In the two reduction stages of a pool cleaner's track drives, three of these run between a 12-tooth sun and a 48-tooth ring, both steel and of module 0.7, on steel pins of 4 mm set 10.5 mm from the sun's axis. The free width between the neighbouring faces is 7.6 mm. The slower stage passes up to 1.5 N m at its carrier, the faster one turns the gear at 1,760 rpm on its pin, all of it runs in grease inside a dry housing, and twelve go into each machine, or 480,000 a year.

The neighbours settle the teeth: (48 - 12) / 2 = 18, of module 0.7. What is left to choose is material, width and bore.

At 1.5 N m each pin carries 1.5 / (3 × 0.0105) = 48 N, so each of the two meshes takes 24 N. With a width of 7 mm, tooth stress is 24 / (7 × 0.7 × 0.31) = 16 MPa, which acetal carries. Against steel on both sides it runs quietly, and it serves as its own bearing on the pin, so no bush is needed. At 480,000 a year, moulding is also far quicker than cutting teeth.

The 7 mm width leaves 0.3 mm on each side. The bore is 4.16 mm, with chamfered ends that help it onto the pin. The gate sits in a pocket 0.6 mm deep in one end face, so its scar cannot rub on the neighbouring disc.

The part in CadQuery (millimetres):

```python
"""Planet."""

import math
import cadquery as cq


def sin(angle):
    return math.sin(math.radians(angle))


def cos(angle):
    return math.cos(math.radians(angle))


def polar(radius, angle, centre=(0, 0)):
    return centre[0] + radius * cos(angle), centre[1] + radius * sin(angle)


GATE_SINK = 0.6  # room for the scar of a gate in a face that runs or seats
MODULE = 0.7
PLANET_TEETH = 18
PLANET_W = 7
PLANET_PIN = 4
PLANET_GATE = (3.8, 0)


def gear(module, teeth):
    """Involute outline at 20 degrees with a tooth on +x."""
    pitch, play = module * teeth / 2, 0.09 * module
    base, tip, root = pitch * cos(20), pitch + module * 0.9, pitch - module * 1.2

    def involute(r):
        angle = math.acos(base / r)
        return math.tan(angle) - angle

    def half(r):
        return math.degrees((math.pi * module / 2 - play) / 2 / pitch + involute(pitch) - involute(r))

    middle = (base + tip) / 2
    outline = cq.Workplane("XY").moveTo(*polar(base, -half(base)))
    for k in range(teeth):
        at, after = 360 * k / teeth, 360 * (k + 1) / teeth
        outline = (
            outline.threePointArc(polar(middle, at - half(middle)), polar(tip, at - half(tip)))
            .lineTo(*polar(tip, at + half(tip)))
            .threePointArc(polar(middle, at + half(middle)), polar(base, at + half(base)))
            .lineTo(*polar(root, at + half(base)))
            .lineTo(*polar(root, after - half(base)))
        )
        if k < teeth - 1:
            outline = outline.lineTo(*polar(base, after - half(base)))
    return outline.close()


planet = (
    gear(MODULE, PLANET_TEETH)
    .extrude(PLANET_W)
    .faces(">Z")
    .workplane(origin=(0, 0, PLANET_W))
    .hole(PLANET_PIN + 2 * 0.08)
    .edges(cq.selectors.BoxSelector((-1, -1, -1), (1, 1, PLANET_W + 1)))
    .chamfer(0.4)
)

# pocket for the gate
pocket = cq.Workplane("XY").center(*PLANET_GATE).circle(2.2 / 2).extrude(GATE_SINK, taper=10)

result = planet.cut(pocket)
```
